Needed: 100,000 small pinions a year for a servo's gear train. Each is driven by a wheel fixed on its lower end and drives the next wheel near its upper end.

Heights are from the lower end.
- Lower wheel: brass, 1.2 mm long at the joint, pressed on from the end. It must not slip at 0.011 N m.
- Next wheel: 27 teeth, module 0.3, 25° pressure angle, profile shift -1, 8.11 mm outside, 4.95 mm away, from 4.15 to 5.35 mm up. The ratio should be near 3.9:1.
- The gear spins on a fixed pin of 1.002 to 1.008 mm at up to 5,600 rpm, greased.
- The housing leaves 5.7 mm between its faces, from -0.1 to 5.6 mm.

Pressing the wheel on must not make the gear bind on its pin.

Seven teeth give 27 / 7 = 3.86:1. A profile shift of 0.53 keeps so few 25° teeth free of undercut, which needs at least 0.375. The tooth force is about 10.5 N at 0.011 N m, so free-cutting brass will do.

A hob cannot cut these teeth beside a larger wheel, so the pinion is hobbed alone over its full 5.5 mm. At the lower end the teeth are turned down to 2.4 mm over 1.2 mm. They become a spline that drives the wheel, with a shoulder above to set its height.

The bore is reamed to 1.02 mm for the pin. The press fit squeezes the soft brass inward, by an estimated 0.03 mm, which would use up the play. Under the wheel the bore is therefore opened to 1.1 mm, and the gear runs on the length above.

CAD program (build123d, mm):

```python
"""First pinion."""

from math import acos, cos, degrees, radians, sin, tan
from build123d import *

UP = (Align.CENTER, Align.CENTER, Align.MIN)
SIDES = (1, -1)
lead_in, entry = 0.1, 0.3  # chamfers: where the wall is thin, and where a part must find its way
stages = {1: (7, 30, 0.53, -0.7, 2.89, 9.24, 5.5, 0.6, 0.02), 2: (7, 27, 0.53, -1, 2.89, 8.11, 4.95, 1.2, 0.02),
          3: (8, 32, 0.3, -0.9, 3.12, 9.58, 5.8, 1.4, 0.02), 4: (8, 35, 0.3, -0.3, 3.12, 10.96, 6.45, 3.7, 0.01)}
module, pressure_angle = 0.3, 25
pinion_teeth, wheel_teeth, pinion_shift, wheel_shift, pinion_od, wheel_od, centres, face_w, backlash = ({k: stage[i] for k, stage in stages.items()} for i in range(9))
pin_d = 1
pin_play = 0.02
pinion_l = {1: 5.5, 2: 2.95, 3: 5.55}
pinion_edge = {1: lead_in, 2: lead_in, 3: entry}  # chamfer of the free end
seat_d = {1: 2.4, 2: 2.7, 3: 2.7}
tooth_over = 0.02
seat_l = {1: 1.2, 2: face_w[2], 3: face_w[3]}
relief_d = {1: 1.1}  # the brass pinion's bore is relieved under its wheel, whose press fit closes it


def level(z):
    return Plane.XY.offset(z)


def polar(r, angle, about=(0, 0)):
    return about[0] + r * cos(radians(angle)), about[1] + r * sin(radians(angle))


def tooth_points(teeth, x, outside_d, thinning):
    """Radius and half angle of a tooth at its root, and at the start, middle and tip of its involute; x is the profile shift."""
    alpha, pitch_r = radians(pressure_angle), module * teeth / 2
    base_r, root_r = pitch_r * cos(alpha), pitch_r - (1.25 - x) * module
    at_base = degrees((module * (radians(90) + 2 * x * tan(alpha)) - thinning) / (2 * pitch_r) + tan(alpha) - alpha)
    start_r = max(base_r, root_r)
    radii = [start_r, 0.6 * start_r + 0.2 * outside_d, outside_d / 2]
    flank = [(r, at_base - degrees(tan(acos(base_r / r)) - acos(base_r / r))) for r in radii]
    return (root_r, flank[0][1]), flank


def gear_plan(teeth, x, outside_d, thinning):
    """An involute gear's outline, with a tooth on +X."""
    (root_r, root_half), flank = tooth_points(teeth, x, outside_d, thinning)
    (start_r, _), _, (tip_r, tip_half) = flank
    pitch = 360 / teeth
    with BuildSketch() as plan:
        with BuildLine():
            for middle in (k * pitch for k in range(teeth)):
                for side in SIDES:
                    ThreePointArc(*[polar(r, middle + side * half) for r, half in flank])
                    if start_r > root_r:
                        Line(polar(root_r, middle + side * root_half), polar(start_r, middle + side * root_half))
                CenterArc((0, 0), tip_r, middle - tip_half, 2 * tip_half)
                CenterArc((0, 0), root_r, middle + root_half, pitch - 2 * root_half)
        make_face()
    return plan.sketch


def pinion_plan(stage, over=0.0):
    """The pinion's teeth, running out so far beyond its diameter."""
    return gear_plan(pinion_teeth[stage], pinion_shift[stage], pinion_od[stage] + over, backlash[stage])


def turned(profile):
    """The half section of a turned piece, from its corners (radius, z)."""
    with BuildSketch(Plane.XZ) as section:
        Polygon(*profile, align=None)
    return section.sketch


def pinion_profile(gear):
    """Outside of a pinion's blank, from the end of the wheel's seat to the free end."""
    seat_r, outside_r, length, edge = seat_d[gear] / 2, pinion_od[gear + 1] / 2, pinion_l[gear], pinion_edge[gear]
    return [(seat_r - lead_in, 0), (seat_r, lead_in), (seat_r, seat_l[gear]), (outside_r, seat_l[gear]), (outside_r, length - edge), (outside_r - edge, length)]


gear = 1

length = pinion_l[gear]
with BuildPart() as part:
    extrude(pinion_plan(gear + 1, tooth_over), amount=length)
    revolve(turned([(0, 0), *pinion_profile(gear), (0, length)]), Axis.Z, mode=Mode.INTERSECT)
    with Locations(level(length), Plane.XY.reverse()):
        CounterSinkHole((pin_d + pin_play) / 2, pin_d / 2 + lead_in, length, 90)
    if gear in relief_d:
        Cylinder(relief_d[gear] / 2, seat_l[gear], align=UP, mode=Mode.SUBTRACT)

result = part.part
```
